Stacked 150 mm high, this sheet forms both the magnetic core and the outer body of a three-phase stepper motor. Radii are from the shaft axis; angles run anticlockwise from the right.
- Rotor: 67.8 across, 50 teeth 1.7 wide, air gap 0.1
- Twelve coils at 0°, 30° and so on; each third one in the same phase, with equal polarity
- Each coil's bundle: 10.6 radially, 5.3 thick, over 0.5 mm of film, wound through the slot mouth; 1 mm of film towards the bore
- Frame 110 square; M8 mounting bolts at radius 66 on the diagonals, with 13 mm heads
- Four M6 tie screws on a 112 circle at 30°, 120°, 210° and 300°
- End insulators: two 2.5 mm pegs on a 98 circle at 60° and 240°
- Flux alternates at up to 833 Hz
- 1.8 million sheets a year

Thirty degrees is 4 1/6 rotor tooth pitches. Four teeth on one pole and three on the next add half a pitch, so neighbouring poles fall into three phases and every third one is in step.

The sheet is 0.5 mm M400-50A from a progressive die; at this number nothing else keeps up. The poles are 7 mm wide. The slots run from 36.9 to 49 mm, which takes the bundle and its film, and their mouths are 5.7 mm wide.

Half of a pole's flux turns each way, so the iron behind needs 3.5 mm. At 109 mm across I have 5.5 at the flats and 3.7 inside the tie holes, which stand behind poles. On the 98 circle the peg holes would be centred on the roots of the poles at 60° and 240° and leave 2.2 mm of iron on each side, 1.3 too little. So I put them on a 108 circle, which leaves 3.7 inside them too. I am asking the end insulators' designer to move both pegs out by 5 mm to match, on lugs that reach to radius 56.5. Corner notches with 11 mm roots clear the bolt heads.

Shallow grooves in the flats take the stack's welds. The 68 mm bore is honed after winding, because a punched edge cannot hold a 0.1 mm gap over 150 mm. Punched at 68 it would leave nothing to hone, so the die punches it at 67.9, for 0.05 mm of stock a side. The tooth gaps are already at their finished depth.

The part in CadQuery (millimetres):

```python
"""Stator lamination."""

import math
import cadquery as cq

SHEET = 0.5
CORE_W = 109
LOBE_W = 72
LOBE_R = 2.5
NOTCH_R = 11
TIE_CIRCLE = 112
TIE_ANGLE = 30
TIE_HOLE = 6.6
FREE_CORNER = 90 - TIE_ANGLE  # the corner of each lobe that has no screw
WELD_GROOVE = (2, 0.3)  # width, depth
WELD_OFFSET = 2.5
POLES = 12
POLE_STEP = 360 / POLES
BORE_D = 68  # once honed
HONING_STOCK = 0.05  # a side, left by the die
POLE_W = 7
SHOE_BACK = 36.9
SLOT_FLOOR = 49
SLOT_R = 0.6
POLE_TEETH = ((4, 6.9), (3, 7.2))  # teeth and their pitch on alternate poles
TOOTH_W = 1.7
TOOTH_H = 1.4
TOOTH_ROOT_R = 0.4
PEG_CIRCLE = 108  # clear of the pole roots
PEG_HOLE = 2.6


def slope(degrees):
    return math.tan(math.radians(degrees))


def turned(x, y, degrees):
    c, s = math.cos(math.radians(degrees)), math.sin(math.radians(degrees))
    return x * c - y * s, x * s + y * c


def rounded_outline(corners):
    """A closed wire from corners (x, y) or (x, y, radius)."""
    points = [cq.Vector(c[0], c[1], 0) for c in corners]
    face = cq.Face.makeFromWires(cq.Wire.makePolygon(points, close=True))
    for radius in sorted({c[2] for c in corners if len(c) > 2}):
        spots = [p for p, c in zip(points, corners) if c[2:] == (radius,)]
        face = face.fillet2D(radius, [v for v in face.Vertices() if any((v.Center() - p).Length < 1e-4 for p in spots)])
    return face.outerWire()


def body_corners(width):
    """The square with four notched corners."""
    flat, lobe = width / 2, (LOBE_W + width - CORE_W) / 2
    return [(*turned(x, y, a), r) for a in range(0, 360, 90) for x, y, r in ((flat, lobe, LOBE_R), (lobe, lobe, NOTCH_R), (lobe, flat, LOBE_R))]


TIES = [turned(TIE_CIRCLE / 2, 0, TIE_ANGLE + a) for a in range(0, 360, 90)]
PEGS = [turned(PEG_CIRCLE / 2, 0, FREE_CORNER + a) for a in (0, 180)]


def tooth_gap(first, second, face_r, way):
    """The gap between two teeth at these angles on the radius face_r; way is 1 where it is cut outward."""
    def flank(angle, side, r, *corner):
        return (*turned(r, side * TOOTH_W / 2, angle), *corner)
    mouth, root = face_r - way * 0.8, face_r + way * TOOTH_H
    return [flank(first, 1, mouth), flank(first, 1, root, TOOTH_ROOT_R), flank(second, -1, root, TOOTH_ROOT_R), flank(second, -1, mouth)]


def pole_teeth(pole):
    count, pitch = POLE_TEETH[pole % 2]
    return [pole * POLE_STEP + (i - (count - 1) / 2) * pitch for i in range(count)]


def stator_gaps():
    return [tooth_gap(a, b, BORE_D / 2, 1) for pole in range(POLES) for a, b in zip(pole_teeth(pole), pole_teeth(pole)[1:])]


def stator_slot(pole):
    """The winding slot between a pole and the next, with its mouth between their shoes."""
    def wall(k, side):
        tooth = pole_teeth(k)[-1 if side > 0 else 0]
        mouth, root = (turned(BORE_D / 2 + d, side * TOOTH_W / 2, tooth) for d in (-0.8, TOOTH_H))
        shoe = turned(*root, -k * POLE_STEP)[1]
        own = [(SHOE_BACK, shoe), (SHOE_BACK, side * POLE_W / 2), (SLOT_FLOOR, side * POLE_W / 2)]
        return [mouth, root, *[(*turned(x, y, k * POLE_STEP), SLOT_R) for x, y in own]]
    apex = turned(SLOT_FLOOR, SLOT_FLOOR * slope(POLE_STEP / 2), pole * POLE_STEP)
    return [*wall(pole, 1), (*apex, SLOT_R), *wall(pole + 1, -1)[::-1]]


def stator_corners():
    """The body's outline with a shallow weld groove in each flat."""
    flat, (width, depth), corners = CORE_W / 2, WELD_GROOVE, body_corners(CORE_W)
    groove = [(flat, -WELD_OFFSET - width / 2), (flat - depth, -WELD_OFFSET, 1), (flat, -WELD_OFFSET + width / 2)]
    return [c for k in range(4) for c in [*[(*turned(*g[:2], 90 * k), *g[2:]) for g in groove], *corners[3 * k:3 * k + 3]]]


slots = (
    cq.Workplane("XY")
    .newObject([rounded_outline(c) for c in [*map(stator_slot, range(POLES)), *stator_gaps()]])
    .toPending()
    .extrude(SHEET)
)

sheet = (
    cq.Workplane("XY")
    .circle(BORE_D / 2 - HONING_STOCK)
    .pushPoints(TIES)
    .circle(TIE_HOLE / 2)
    .pushPoints(PEGS)
    .circle(PEG_HOLE / 2)
    .newObject([rounded_outline(stator_corners())])
    .toPending()
    .extrude(SHEET)
)

result = sheet.cut(slots)
```
